An encoder on the end of a standing axle reads a magnet that turns with the wheel. The cap carries the magnet and shuts the hub. Datum: the floor of the hub cover's recess at z = 0, outboard positive, on the wheel's axis.

- Recess: R35, 9 mm deep, with a 24 mm opening in its middle.
- Three M3 threads in its floor, evenly spaced on R29.
- Encoder: 14.5 mm in diameter, face at z = 4.5.
- Magnet: 6 mm in diameter, 3 mm thick, on the axis and 1 mm from the encoder's face. The hub's end float can take 0.3 mm of that gap.
- Nothing magnetic near the magnet.
- Speed up to 180 rpm; now and then a kick from a shoe.
- Dry, dusty floors.
- 80 a year.

The magnet's place decides the shape. Its face must lie at z = 5.5, so the cap's ceiling is at z = 8.5. There a small collar, 6.2 mm inside and 2.5 mm deep, centres the magnet for gluing. The flange is R34.75 in the R35 recess, which keeps the magnet within about 0.25 mm of the axis before its own play.

PA12 is not magnetic and takes a kick without denting. Printing from powder gives the hollow underside and the collar in one piece, with no mould for 80 a year.

The flange is 2 mm thick, with three 3.4 mm holes. The wall is 2.5 mm, and the top, at z = 12.5, is 4 mm thick. A groove 2.2 mm deep surrounds a raised button in the middle and leaves 1.8 mm there. The inside is 43 mm wide, well clear of the encoder.

The part in build123d (millimetres):

```python
"""Encoder cap. Here z runs outboard from the middle of the tyre, so the recess's floor, the brief's z = 0, lies at z = 26."""

import math
from build123d import *

CLEAR = {3: 3.4, 4: 4.5, 5: 5.5, 6: 6.6, 8: 9}
LEAD = 0.5  # lead-in chamfer
RECESS_R = 35
RECESS_Z = 26
CAP_R, CAP_TOP, CAP_FLANGE, CAP_WALL, CAP_CEILING, CAP_SCREW_R = 24, 38.5, 2, 2.5, 34.5, 29
BUTTON_R, BUTTON_RECESS_R, BUTTON_DEEP = 7.5, 12.5, 2.2
SENSOR_MAGNET = (6, 3)


def polar(r, angle):
    return r * math.cos(math.radians(angle)), r * math.sin(math.radians(angle))


def eased(points, closed=True):
    """Lines and arcs (start, end, middle or None) through corners; a corner's third value is a radius, or, if negative, a chamfer."""
    stations = []
    for i, (x, y, *size) in enumerate(points):
        here = Vector(x, y)
        if not size or not closed and i in (0, len(points) - 1):
            stations.append((here, None, here))
            continue
        back, on = ((Vector(*p[:2]) - here).normalized() for p in (points[i - 1], points[(i + 1) % len(points)]))
        half = math.radians(back.get_angle(on)) / 2
        leg = size[0] / math.tan(half) if size[0] > 0 else -size[0]
        middle = here + (back + on).normalized() * (size[0] / math.sin(half) - size[0]) if size[0] > 0 else None
        stations.append((here + back * leg, middle, here + on * leg))
    parts = []
    for i, (start, middle, end) in enumerate(stations):
        parts.append((start, end, middle))
        if closed or i < len(stations) - 1:
            parts.append((end, stations[(i + 1) % len(stations)][0], None))
    return [p for p in parts if (p[0] - p[1]).length > 1e-6]


def outline(points, plane=Plane.XY):
    with BuildSketch(plane) as sketch:
        with BuildLine():
            for start, end, middle in eased(points):
                Line(start, end) if middle is None else ThreePointArc(start, middle, end)
        make_face()
    return sketch.sketch


CAP_SCREW_PLACES = [polar(CAP_SCREW_R, 120 * k) for k in range(3)]

top, low, boss = RECESS_Z + CAP_FLANGE, CAP_TOP - BUTTON_DEEP, SENSOR_MAGNET[0] / 2 + 0.1
with BuildPart() as cap:
    revolve(outline([(CAP_R - CAP_WALL, RECESS_Z), (RECESS_R - 0.25, RECESS_Z, -LEAD), (RECESS_R - 0.25, top), (CAP_R, top, 1), (CAP_R, CAP_TOP, 3), (BUTTON_RECESS_R, CAP_TOP, 1.5),
                     (BUTTON_RECESS_R - BUTTON_DEEP, low, 1), (BUTTON_R, low, 0.5), (BUTTON_R, CAP_TOP - 0.5, 1), (0, CAP_TOP - 0.5), (0, CAP_CEILING), (boss, CAP_CEILING), (boss, CAP_CEILING - 2.5),
                     (boss + 2, CAP_CEILING - 2.5), (boss + 2, CAP_CEILING), (CAP_R - CAP_WALL, CAP_CEILING, 1)], Plane.XZ), Axis.Z)
    with Locations(*CAP_SCREW_PLACES):
        Hole(CLEAR[3] / 2)

result = cap.part
```
